Lower half of a drone's slide-in battery case. 200,000 a year.

Datum: middle of the case's front lower edge; y to the tail, z up.

- Bay: 26.4 wide in front, widening 0.55° per side toward the tail. Its floor starts at z = -0.1 and falls by 0.55°. The bay ends at y = 63. The case is 70 long, enters front first and must not rattle.
- Latch: a sprung tongue in the bay's floor with a window 6.4 wide, y = 56 to 60.4; its outer face is at z = -1.85. It should let go at a firm pull, near 12 N, and fingers need a hold at the tail.
- Lid: meets at z = 9. Its sides have four catch bars, 1.1 thick, upper edges at z = 10.6, at y = 5 to 13 and 48 to 56.
- Inside: a cell 22 x 50 x 10, from y = 18.2, and two boards 0.8 thick side by side, x = -11 to 0.1 and 0.2 to 11, y = 1.3 to 16.3, undersides at z = 6.4.
- Users must not reach the cell.

A case with parallel sides would be loose at the tail, so this one widens by the bay's own 0.55° and keeps about 0.12 mm on each side all the way. Two runners underneath, 0.6 mm deep, take up the falling floor in the same way.

ABS suits the hooks and the thin walls, 0.95 mm. Four hooks stand up from the floor, in notches in the sides, and catch the lid's bars by 0.35 mm, so no screws take room from the cell.

The latch barb is 4.6 mm wide and reaches the tongue's outer face. It slopes 30° on the way in and 55° on the way out, so the case goes in easily and needs a firm pull to leave. The exact force is to be measured. A lip 18 mm wide under the tail gives fingers a hold.

Inside, ribs carry both boards at z = 6.4, and a cross rib ahead of the cell keeps it off them.

Hooks alone wouldn't keep users from the cell. The notches leave them open to a fingernail, which would free a rear one with 1 to 2 N. So the lid is glued to the tray all round at z = 9, and to the hooks' outer faces just under their barbs; the hooks hold it while the glue sets. Without the notches and the lid's opening for the contacts, 7.6 mm wide, the seam has about 141 mm², which at 2 MPa, a low figure for glued ABS, holds about 280 N. A hook held at both ends gives only about 0.1 mm under a push of 20 N. The case can't be opened again, so a worn battery is replaced whole.

The hooks also nearly fill their notches. A slit 1.1 mm wide beside a rear hook would let a wire through to the cell; the gaps left beside the hooks and over their tips are about 0.4 mm at most.

CAD program (CadQuery, mm):

```python
"""Battery tray."""

import math
import cadquery as cq

WALL = 0.95
DRAFT = 0.6
PCB = 0.8
BELLY = 9.8
BAY_DRAFT = 0.55
LATCH_WINDOW = (34, 38.4)
BATTERY, BATTERY_Y, BATTERY_Z, BATTERY_SPLIT = (26.2, 70, 14), -22, 11.65, 9
CLIP_NOTCHES = ((5, 13), (48, 56))
CLIP_BAR = 10.6
CLIP_GAP = 0.15  # beside each hook; a wide slit would lead to the cell
PACK_BOARD_Z = 6.4
LID_WALL = 1.1
CLIP_BARB = 0.35
CHARGE_OUTLINE = (0.2, 11, 1.3, 16.3)
PACK_RIBS = (7.6, 15)


def tan(degrees):
    return math.tan(math.radians(degrees))


def block(x0, x1, y0, y1, z0, z1, draft=DRAFT):
    """A rectangle at z0 extruded to z1; it narrows by the draft, or widens if that is negative."""
    width, length = x1 - x0, y1 - y0
    d = 2 * abs(z1 - z0) * tan(draft)
    return (
        cq.Workplane("XY", origin=((x0 + x1) / 2, (y0 + y1) / 2, z0))
        .rect(width, length)
        .workplane(offset=z1 - z0)
        .rect(width - d, length - d)
        .loft(ruled=True)
    )


def both(*shapes):
    """Features of the left side, and their mirror images on the right."""
    left = [s.val() for s in shapes]
    return cq.Workplane("XY").newObject(left + [s.mirror("YZ") for s in left])


def case_side(y):
    """The case widens toward its tail as the bay does, so that it has no more play there than in front."""
    return BATTERY[0] / 2 + y * tan(BAY_DRAFT)


def case_plan(d):
    """The outline of the case moved inward by d, its radii following."""
    y0, y1 = d, BATTERY[1] - d
    x0, x1 = (case_side(y) - d / math.cos(math.radians(BAY_DRAFT)) for y in (y0, y1))
    return (
        cq.Sketch()
        .polygon([(x0, y0), (x1, y1), (-x1, y1), (-x0, y0), (x0, y0)])
        .vertices()
        .fillet(1.3 - d)
    )


def case_body(d, end):
    """The case's outline, moved inward by d, drafted from the split down to end."""
    depth = BATTERY_SPLIT - end
    return (
        cq.Workplane("XY", origin=(0, 0, BATTERY_SPLIT))
        .placeSketch(
            case_plan(d),
            case_plan(d + depth * tan(DRAFT)).moved(cq.Location((0, 0, -depth))),
        )
        .loft(ruled=True)
    )


CLIPS = [(case_side((y0 + y1) / 2) - LID_WALL - 0.08, y0, y1) for y0, y1 in CLIP_NOTCHES]  # each hook's outer face, and its notch

back, side, catch = CHARGE_OUTLINE[3] + 0.1, CHARGE_OUTLINE[1], LATCH_WINDOW[1] - BATTERY_Y
lean, tip = (CLIP_BAR + 0.2) * tan(DRAFT), BELLY - BATTERY_Z
hook = [
    (-lean, 0),
    (0, CLIP_BAR + 0.03),
    (CLIP_BARB + 0.08, CLIP_BAR + 0.03),
    (CLIP_BARB + 0.08, CLIP_BAR + 0.5),
    (-0.1, CLIP_BAR + 1.9),
    (0.02 - WALL, CLIP_BAR + 1.9),
    (-lean - WALL, 0),
]

# The tray's notches, in which the hooks stand
notches = both(*(block(face, 16, y0, y1, CLIP_BAR + 0.2, -0.1, -DRAFT) for face, y0, y1 in CLIPS))

tray = (
    case_body(0, 0)
    .faces("<Z")
    .edges()
    .chamfer(0.4)
    .cut(case_body(WALL, WALL))
    .cut(notches)
)

# Hooks that hold the lid while its glue sets; the glue joins them to the lid's bars too
hooks = [
    cq.Workplane("XZ", origin=(0, y0, 0))
    .polyline([(face + x, z) for x, z in hook])
    .close()
    .extrude(y0 - y1)
    .intersect(block(0, 16, y0 + CLIP_GAP, y1 - CLIP_GAP, 0, BATTERY[2]))
    for face, y0, y1 in CLIPS
]
tray = tray.union(both(*hooks))

# The rib before the cell, and the seats of the boards
tray = tray.union(block(-12.8, 12.8, back, back + 1.05, 0.8, PACK_BOARD_Z + PCB))
seats = [
    block(x, 12.7, y - 0.55, y + 0.55, 0.8, top)
    for y in (3, 14.6)
    for x, top in ((side - 1.2, PACK_BOARD_Z), (side + 0.03, PACK_BOARD_Z + PCB))
]
tray = tray.union(both(*seats))
for y in PACK_RIBS:
    x = CHARGE_OUTLINE[0]
    tray = tray.union(block(x - 1.7, x + 1.7, y - 0.6, y + 0.6, 0.8, PACK_BOARD_Z))

# Latch barb, 30 degrees in and 55 out; runners that take up the bay's draft; a lip to pull by
barb = (
    cq.Workplane("YZ", origin=(-2.3, 0, 0))
    .polyline([(catch - 5.05, 0.2), (catch - 1.5, tip), (catch - 0.87, tip), (catch + 0.57, 0.2)])
    .close()
    .extrude(4.6)
)
runner = (
    cq.Workplane("YZ", origin=(11, 0, 0))
    .polyline([(catch - 5.4, 0.2), (catch - 3.4, -0.6), (catch + 2, -0.6), (catch + 2.5, 0.2)])
    .close()
    .extrude(1)
)
narrowing = 1.7 * tan(2)
lip = (
    cq.Workplane("XY", origin=(0, BATTERY[1] - 1.6, 0.2))
    .placeSketch(
        cq.Sketch().rect(18, 1.2).vertices().fillet(0.5),
        cq.Sketch()
        .rect(18 - 2 * narrowing, 1.2 - 2 * narrowing)
        .vertices()
        .fillet(0.5 - narrowing)
        .moved(cq.Location((0, 0, -1.7))),
    )
    .loft(ruled=True)
)
tray = tray.union(barb).union(both(runner)).union(lip)

result = tray
```
